Closes one side of a rotary vane drive and holds one of its two bearings; twelve are needed a year. All heights are from the chamber's face. The stator is 96 mm across with a 70 mm bore, twelve 5.5 mm holes on an 84 mm circle, every 30 degrees from zero, and two 4 mm dowels at 75 and 285 degrees that stand out by 5.5 mm. M5 x 40 screws enter from this side, pass 25 mm of stator and thread into the opposite plate. The rotor's 28 mm hub carries a taper roller bearing, 25 x 42 x 12, whose outer face lies at 18 mm, where a turning steel arm begins. A PTFE sleeve seals the hub: 30 mm across, 3.4 long, with a 34 by 1.2 mm flange at the chamber and a 30 x 1.5 O-ring round it. Oil at 207 bar pushes on the plate, and the bearing takes 13 kN sideways.

It is a round piece with bores that must share one axis, so I turn it from 7075 and drill it on the mill. At 17 mm thick it keeps 1 mm from the turning arm. The bearing's seat is bored 0.02 mm under 42 mm, with its floor 6 mm above the chamber. Between that and the sleeve's room stands a 1.8 mm land, which backs the seal.

An O-ring of 72 x 1.5 lies in a groove 1.2 mm deep, which squeezes it by 20 per cent. Taken to the groove's outer edge, the oil lifts the plate with 80 kN, or 6.7 kN a screw. The screw heads sink into 9.5 mm seats with 7.5 mm of metal under them. An M5 x 40 then reaches 7.5 mm into the far plate's thread. The outer edge is rounded by 6 mm. Hard anodising protects the faces, and the seal tracks are polished after it.

The part in CadQuery (millimetres):

```python
"""Outer end plate."""

import math
import cadquery as cq

BARREL_D, PLATE_T, PLATE_ROUND = 96, 17, 6
HUB_D = 28
RUN_GAP = 0.05
BOLT_R, BOLT_SEAT = 42, 7.5
BOLT_ANGLES, DOWEL_ANGLES = range(0, 360, 30), (75, 285)
BEARING = (25, 42, 12)
SEAT_PRESS, RELIEF = 0.02, 0.8  # press of the cups, and room under their cages
RING_D = 30
RING_FLANGE = 34
RING_LIP = 1.2
CORD, GROOVE_W, GROOVE_DEEP = 1.5, 2.2, 1.2  # O-rings
FACE_RING = 72
LEAD_IN = 0.5
CHEEK_GAP = 1
CLEAR = {2.5: 2.9, 3: 3.4, 4: 4.5, 5: 5.5, 6: 6.6, 8: 9}
POINT = math.tan(math.radians(20)) / 2  # a 140 degree drill's point, per mm of diameter


def half_section(steps):
    """A turned piece's section from (diameter, z) corners."""
    return cq.Workplane("XZ").polyline([(d / 2, z) for d, z in steps]).close()


def ring(radius, angles):
    return [(radius * math.cos(math.radians(a)), radius * math.sin(math.radians(a))) for a in angles]


def reamed(places, d, depth):
    drill = d - 0.2
    tool = half_section(
        [(0, -0.5), (d, -0.5), (d, depth), (drill, depth), (drill, depth + 1), (0, depth + 1 + drill * POINT)]
    ).revolve(360, (0, 0, 0), (0, 1, 0))
    return [tool.translate((x, y, 0)) for x, y in places]


RING_H, RING_ROOM, HUB_BORE = RING_LIP + GROOVE_W, RING_D + 2 * GROOVE_DEEP, HUB_D + 2 * RUN_GAP


def seal_seat():
    """Corners from the chamber outward: the ring seal's flange, its O-ring, and the metal land that backs both."""
    return [(RING_FLANGE, 0), (RING_FLANGE, RING_LIP), (RING_ROOM + 0.6, RING_LIP), (RING_ROOM, RING_LIP + 0.3), (RING_ROOM, RING_H), (HUB_BORE, RING_H)]


def cup_seat(face):
    """Corners from the hub's bore to a face: the relief under the cone, and the cup's seat with its lead-in."""
    bore, seat = BEARING[1] - SEAT_PRESS, face - BEARING[2]
    return [(HUB_BORE, seat - RELIEF), (37, seat - RELIEF), (37, seat), (bore, seat), (bore, face - LEAD_IN), (bore + 2 * LEAD_IN, face)]


def end_plate_section():
    *steps, (bore, _), (mouth, _) = cup_seat(PLATE_T + CHEEK_GAP)
    return half_section([*seal_seat(), *steps, (bore, PLATE_T - LEAD_IN), (mouth, PLATE_T), (BARREL_D, PLATE_T), (BARREL_D, 0)])


def face_groove(bore):
    return cq.Workplane("XY").circle((bore + CORD + GROOVE_W) / 2).circle((bore + CORD - GROOVE_W) / 2)


part = (
    end_plate_section()
    .revolve(360, (0, 0, 0), (0, 1, 0))
    .faces(">Z")
    .edges(cq.selectors.RadiusNthSelector(-1))
    .fillet(PLATE_ROUND)
    .cut(face_groove(FACE_RING).extrude(GROOVE_DEEP))
)

for dowel in reamed(ring(BOLT_R, DOWEL_ANGLES), 4, 6):
    part = part.cut(dowel)

result = (
    part.copyWorkplane(cq.Workplane("XY", origin=(0, 0, PLATE_T)))
    .pushPoints(ring(BOLT_R, BOLT_ANGLES))
    .cboreHole(CLEAR[5], 9.5, PLATE_T - BOLT_SEAT)
)
```
